This cover closes a walking gearbox and carries two crank wheels. Datum: midway between the crank axes on the torso's seam; x ahead, y up, depth to the right.

- Crank wheels: x = ±11.6, rims 22.4 mm, backs at depth 8.1. Bores: 6.75 mm for 3.4 mm, then 4.5 mm until 4.3 mm.
- 2 mm gear pins end at depth 9, at (-6.6, -4.4) and (4.6, -1.6). Their gears end at depths 10.1 and 12.5.
- Output pinion at (0, 7.8): end at depth 4.5, 10.2 mm collar from 8.4 to 15.1, its gear's face at 13.1. It needs an end stop.
- Torso bosses at depth 10.4: (19.6, -10.5), (11, 13.2), (-19.1, -10.5).
- Walking motor: its flat at depth 9.55, behind x = -22, nose 12.5 degrees down. Its face's middle is at (-22, -1), and it is 25 mm long. Terminals on its last 5 mm stand out to depth 6.35. Behind it the torso's backpack has a notch to be closed: at least 14.2 mm wide from the seam to depth 9.6, then narrower, down to the motor's 10 mm tail, whose axis is at depth 17.1.
- Second motor: its round side 2.95 mm left of the seam at x = -33.5, its axis at y = 0, to be held in place.

Worst load per crank: 65 N at depth 1, 19 N at depth 6. 20,000 a year.

The cranks overhang the cover, so their journals decide its shape. Each has a 6.6 mm root with a 0.8 mm fillet and a 4.2 mm tip for a washer-head screw. The load bends the root with 65 x 7.2 + 19 x 2.2 = 510 N mm, about 18 MPa.

The plate behind is the weaker place. It is 2.2 mm thick, and ribs 1.7 mm wide and 3.5 mm high tie the journals to each other, the screws and the pinion's bearing. Over the motor's flat the plate thins to 1.3 mm.

The pinion's collar runs in a 10.4 mm bearing. A finger, 4.4 mm wide and 1.2 mm thick, reaches between the crank rims and stops the pinion's end with 0.15 mm of float. Two tubes cross the seam and stop 0.1 mm short of the second motor, which keeps it in place.

All of this forms in one ABS moulding without slides. Three screws hold it.

CAD program (build123d, mm):

```python
"""Walking gear cover. Holds the walking motor and the gear pins, and carries both crank wheels.

The origin lies 82.2 mm below the brief's datum; x points ahead, y up, and z is the depth.
"""

from math import acos, atan2, cos, degrees, hypot, radians, sin, sqrt
from build123d import *

WALL = 1.5
DRAFT = 0.6
PLAY = 0.2
PILOT = 1.65
CLEAR = 2.3
BOSS = 4.6
JOURNAL = 4.2
TORSO_FLOOR = 67.1
FINE = 0.5
COARSE = 0.8
PINION_TEETH = 12
WHEEL_TEETH = 32
PINK_TEETH = 34
PINK_PINION = 10
OUTPUT_TEETH = 10
CRANK_TEETH = 25
PIN_D = 2.0
CLUTCH_T = 3
CLUTCH_WEB = 1
CLUTCH_R = 5.1
CROWN_L = 10.9
CROWN_AXIS = 3.9
PINK_L = 5.8
OUTPUT_L = 10.6
MOTOR_D = 20.1
MOTOR_L = 25
MOTOR_CAP = 5
MOTOR_TAIL = 10
CRANK_HALF = 11.6
CRANK_Z = 82.2
CRANK_DEPTH = 8.1
CRANK_HUB_L = 4.3
CRANK_ROOT_D, CRANK_ROOT_L, CRANK_ROOT_FILLET = 6.6, 3.3, 0.8  # it runs on the thick root of a stepped journal, whose tip only takes the screw
CRANK_SEAT = CRANK_DEPTH - CRANK_HUB_L - 0.1  # the end of its journal
COVER_DEPTH, COVER_T, COVER_TAIL_T = 8.2, 2.2, 1.3  # thick under the cranks, thin over the motor
COVER_RIB, COVER_RIB_H = 1.7, 3.5
CLUTCH_FLOAT = 0.15
THRUST_T = 1.2
CROWN_AT, CROWN_DEPTH, PINK_DEPTH, ORANGE_DEPTH = (-6.6, 77.8), 21, 18.3, 16.1
WALK_TILT, WALK_REACH = 12.5, 15.8  # the motor's slope, and its face from the crown gear's axis
WALK_SCREWS = [(19.6, 71.7), (11, 95.4), (-19.1, 71.7)]
WALK_PIN_L, WALK_PIN_DEPTHS = 15, (24, 24, 21.9)  # each pin lies between two blind holes
HOLD_TUBES, HOLD_TUBE_D = [(-33.5, 78.9), (-33.5, 85.5)], 6.2  # they stop 0.1 mm short of the second motor
TURN_DEPTH = 13
TURN_MOTOR_Z = 82.2


def polar(radius, angle):
    return radius * cos(radians(angle)), radius * sin(radians(angle))


def bearing(a, b):
    return degrees(atan2(b[1] - a[1], b[0] - a[0]))


def step(start, length, angle):
    return tuple(u + v for u, v in zip(start, polar(length, angle)))


def meet(a, from_a, b, from_b):
    """The point at these distances from a and b, left of the line from a to b."""
    span = hypot(b[0] - a[0], b[1] - a[1])
    return step(a, from_a, bearing(a, b) + degrees(acos((from_a**2 + span**2 - from_b**2) / (2 * from_a * span))))


def polygon(points, radius=0):
    face = Face(Wire.make_polygon(points))
    return face.fillet_2d(radius, face.vertices()) if radius else face


def oblong(x0, x1, y0, y1, radius=0):
    return polygon([(x0, y0), (x1, y0), (x1, y1), (x0, y1)], radius)


def disc(at, d):
    return Pos(*at) * Face(Wire.make_circle(d / 2))


def slot(a, b, width):
    with BuildSketch() as sketch:
        SlotCenterPoint([(u + v) / 2 for u, v in zip(a, b)], b, width)
    return sketch.face()


def prism(face, start, end, angle=0, on=Plane.XY):
    """The face at height start, drawn to end; it narrows by angle, or widens if that is negative."""
    way = 1 if end > start else -1
    solid = Solid.extrude(Pos(0, 0, start) * face, (0, 0, end - start))
    if angle:
        sides = [f for f in solid.faces() if abs(f.normal_at().Z) < 0.5]
        solid = solid.draft(sides, Plane((0, 0, start), z_dir=(0, 0, way)), angle)
    return on * solid


def pad(face, start, end, angle=DRAFT, mode=Mode.ADD, on=Plane.XY):
    add(prism(face, start, end, angle, on), mode=mode)


def pocket(face, start, end, angle=DRAFT, on=Plane.XY):
    pad(face, start, end, angle, Mode.SUBTRACT, on)


def boss(at, d, start, end, angle=DRAFT, on=Plane.XY):
    pad(disc(at, d), start, end, angle, on=on)


def hole(at, d, start, end, angle=0, on=Plane.XY):
    pocket(disc(at, d), start, end, angle, on)


def pilot(at, mouth, end, on=Plane.XY):
    """For a tapping screw."""
    hole(at, PILOT, mouth, end, DRAFT, on)


def centres(module, *teeth):
    return module * sum(teeth) / 2


CRANKS = [(CRANK_HALF, CRANK_Z), (-CRANK_HALF, CRANK_Z)]
ORANGE_AT = meet(CRANKS[1], centres(COARSE, OUTPUT_TEETH, CRANK_TEETH), CRANKS[0], centres(COARSE, OUTPUT_TEETH, CRANK_TEETH))
PINK_AT = meet(ORANGE_AT, centres(FINE, PINK_PINION, WHEEL_TEETH), CROWN_AT, centres(FINE, PINION_TEETH, PINK_TEETH))
THRUST_DEPTH = ORANGE_DEPTH - CLUTCH_WEB - OUTPUT_L - CLUTCH_FLOAT
WALK_MOTOR, WALK_DEPTH = step(CROWN_AT, -WALK_REACH, -WALK_TILT), CROWN_DEPTH - CROWN_AXIS
ALONG_WALK_MOTOR = Pos(*WALK_MOTOR) * Rot(0, 0, -WALK_TILT)  # x along its shaft, from its face


def pedestal(at, d, foot):
    """A round boss on a stalk of its own width."""
    (x, y), way = at, 1 if foot < at[1] else -1
    return Face(Wire([Edge.make_three_point_arc((x + d / 2, y), (x, y + way * d / 2), (x - d / 2, y)),
                      *Wire.make_polygon([(x - d / 2, y), (x - d / 2, foot), (x + d / 2, foot), (x + d / 2, y)], close=False).edges()]))


def cover_boss(at, d=BOSS - 0.2):
    """Bosses close to the floor grow into it."""
    return pedestal(at, d, TORSO_FLOOR) if at[1] < TORSO_FLOOR + 5 else disc(at, d)


def cover_ribs():
    """Each crank's journal stands on an upright rib, and is braced to its screw and to the clutch's bearing; ribs along foot and top tie them."""
    (front, top, rear), foot = WALK_SCREWS, TORSO_FLOOR + WALL + 1.8
    corner = (-CRANK_HALF, ORANGE_AT[1] + 1.4)
    ribs = [((rear[0], foot), (front[0], foot)), ((CRANK_HALF, foot), (CRANK_HALF, top[1])), ((-CRANK_HALF, foot), corner), (corner, (0, top[1] - 0.4)), ((0, top[1] - 0.4), top),
            (CRANKS[0], front), (CRANKS[1], rear), *((at, ORANGE_AT) for at in CRANKS)]
    return [slot(a, b, COVER_RIB) for a, b in ribs]


def thrust_finger():
    """It reaches over the output pinion's end, between the crank wheels' rims."""
    return pedestal(ORANGE_AT, BOSS - 0.2, ORANGE_AT[1] + CLUTCH_R + 2.4)


back, tail, ribs = COVER_DEPTH + COVER_T, COVER_DEPTH + COVER_TAIL_T, COVER_DEPTH + COVER_T + COVER_RIB_H
motor = lambda x, y: (ALONG_WALK_MOTOR * Pos(x, y)).position
edge = [(22.4, 69.2), (22.4, 80), (13.6, 97.9), (-6, 97.9), (-16, 89.5), motor(-3.5, 8.4), motor(-MOTOR_L + 2, 8.4), motor(-MOTOR_L - 0.1, 7), motor(-MOTOR_L - 0.1, -7), motor(-MOTOR_L + 2, -8.4), motor(-3, -8.4), (-22.3, 71.6), (-21, 69.2)]
with BuildPart() as cover:
    pad(polygon(edge, 1.5), COVER_DEPTH, back, 0)
    pocket(ALONG_WALK_MOTOR * oblong(-2 * MOTOR_L, 0.4, -15, 15), back, tail, 0)
    # A tongue closes the backpack behind the motor
    pad(ALONG_WALK_MOTOR * oblong(-MOTOR_L - 1.3, -MOTOR_L + 2, -6.9, 6.9), COVER_DEPTH, tail, 0)
    for half, end in ((7, 0.1), (5, WALK_DEPTH - 2.4)):
        pad(ALONG_WALK_MOTOR * oblong(-MOTOR_L - 2.3, -MOTOR_L - 0.3, -half, half), tail, end)
    add(ALONG_WALK_MOTOR * prism(disc((0, WALK_DEPTH), MOTOR_TAIL + 0.1), -MOTOR_L - 3, -MOTOR_L, 0, Plane.YZ), mode=Mode.SUBTRACT)
    pocket(ALONG_WALK_MOTOR * oblong(-MOTOR_L - 0.2, -MOTOR_L + MOTOR_CAP + 1.5, -5.8, 5.8), COVER_DEPTH, tail, 0)  # terminals
    with BuildPart(mode=Mode.PRIVATE) as bracing:
        for rib in cover_ribs():
            pad(rib, back, ribs)
        for at in CRANKS:
            boss(at, BOSS, back, ribs)
        hole(ORANGE_AT, FINE * (WHEEL_TEETH + 4), ORANGE_DEPTH - CLUTCH_T - 2 * PLAY, ribs)  # lower under the clutch gear
        for at in WALK_SCREWS:
            pocket(cover_boss(at, BOSS + 0.5), back, ribs, -DRAFT)
    add(bracing.part)
    for at in CRANKS:
        boss(at, CRANK_ROOT_D, COVER_DEPTH, CRANK_DEPTH - CRANK_ROOT_L)
        fillet([e for e in cover.edges(Select.LAST).filter_by(GeomType.CIRCLE).group_by(Axis.Z)[-1] if e.radius < CRANK_ROOT_D], CRANK_ROOT_FILLET)
        boss(at, JOURNAL, CRANK_DEPTH - CRANK_ROOT_L, CRANK_SEAT)
        pilot(at, CRANK_SEAT, back)
        hole(at, PILOT + 0.4, back, ribs, -DRAFT)
    for at in HOLD_TUBES:
        top = sqrt((MOTOR_D / 2) ** 2 - max(abs(at[1] - TURN_MOTOR_Z) - HOLD_TUBE_D / 2, 0) ** 2) - TURN_DEPTH + 0.1
        boss(at, HOLD_TUBE_D + 0.6, COVER_DEPTH, top)
        hole(at, HOLD_TUBE_D - 2, top, COVER_DEPTH, DRAFT)
    boss(PINK_AT, BOSS, back, PINK_DEPTH - PINK_L - 0.1, 1)
    hole(CROWN_AT, BOSS + 0.6, back, CROWN_DEPTH - CROWN_L - 0.2)
    for at in (CROWN_AT, PINK_AT):
        hole(at, PIN_D + 0.05, WALK_PIN_DEPTHS[0] - WALK_PIN_L - PLAY, PINK_DEPTH)
    boss(ORANGE_AT, 2 * CLUTCH_R + 2.8, back, ORANGE_DEPTH - CLUTCH_T - PLAY)
    pad(thrust_finger(), COVER_DEPTH, THRUST_DEPTH - THRUST_T)
    hole(ORANGE_AT, 2 * CLUTCH_R + PLAY, THRUST_DEPTH, ORANGE_DEPTH, -DRAFT)
    for at in WALK_SCREWS:
        hole(at, CLEAR, COVER_DEPTH, back)

result = cover.part
```
